We need a seat between a hot copper contact and the coil spring that presses on it. The spring loses force if it gets hot, so the seat must hold back the contact's heat, which may reach 120 °C.

Take the contact's top face as datum. There a 3 mm copper strip has a 6 mm hole. Under it lies a second 3 mm strip with a 6.6 mm hole on the same axis, and below that solid copper. The seat is located by these holes.

The spring is 20 mm outside, of 2.5 mm wire, and presses with 85 to 120 N. Its axis leans 15° from square to the face, and its end sits 4.5 mm above the face, measured on the hole's axis. It must not slip sideways. There are two in each contactor, 2,000 a year in all.

Bakelite conducts little heat, stands 120 °C and doesn't creep much under a steady spring. It is compression moulded, as the slanted seat would be awkward to machine.

The body is a disc 22 mm across, cut off at 15° so that the spring stands square on it. It is 4.5 mm high on the axis and about 1.6 mm at the thin side. The spring's end bears with 120 N / 137 mm² = 0.9 MPa.

A spigot 13 mm wide and 4 mm high enters the spring's 15 mm bore. Its sides taper by 20°: 15° for the slant and 5° of draft, so the whole shoe leaves a straight-pull mould.

Below, a 5.85 mm peg fits the 6 mm hole and takes the side force, 120 × sin 15° = 31 N. It is 5.5 mm long, so it ends 0.5 mm above the solid copper and the disc seats fully.

The part in CadQuery (millimetres):

```python
"""Spring shoe. Keeps the contact's heat out of its spring, and sets the spring at its slant."""

from math import cos, radians, sin

import cadquery as cq

SPRING_D = 20
SPIGOT_D = 13
SPIGOT_L = 4
SHOE_H, SHOE_SLANT, SHOE_PEG_D, SHOE_PEG_L = 4.5, 15, 5.85, 5.5
SHOE_FACE = cq.Plane(
    origin=(0, 0, SHOE_H),
    xDir=(cos(radians(SHOE_SLANT)), 0, sin(radians(SHOE_SLANT))),
    normal=(-sin(radians(SHOE_SLANT)), 0, cos(radians(SHOE_SLANT))),
)

shoe = (
    cq.Workplane("XZ")
    .polyline([
        (0, 0),
        (SPRING_D / 2 + 1, 0),
        (SPRING_D / 2 + 0.5, 2 * SHOE_H),
        (0, 2 * SHOE_H),
    ])
    .close()
    .revolve(360, (0, 0), (0, 1))
)
above = cq.Workplane(SHOE_FACE).rect(3 * SPRING_D, 3 * SPRING_D).extrude(SPRING_D)
spigot = cq.Workplane(SHOE_FACE).circle(SPIGOT_D / 2).extrude(SPIGOT_L, taper=SHOE_SLANT + 5)
peg = cq.Workplane("XY").circle(SHOE_PEG_D / 2).extrude(-SHOE_PEG_L)

result = shoe.cut(above).union(spigot).union(peg)
```
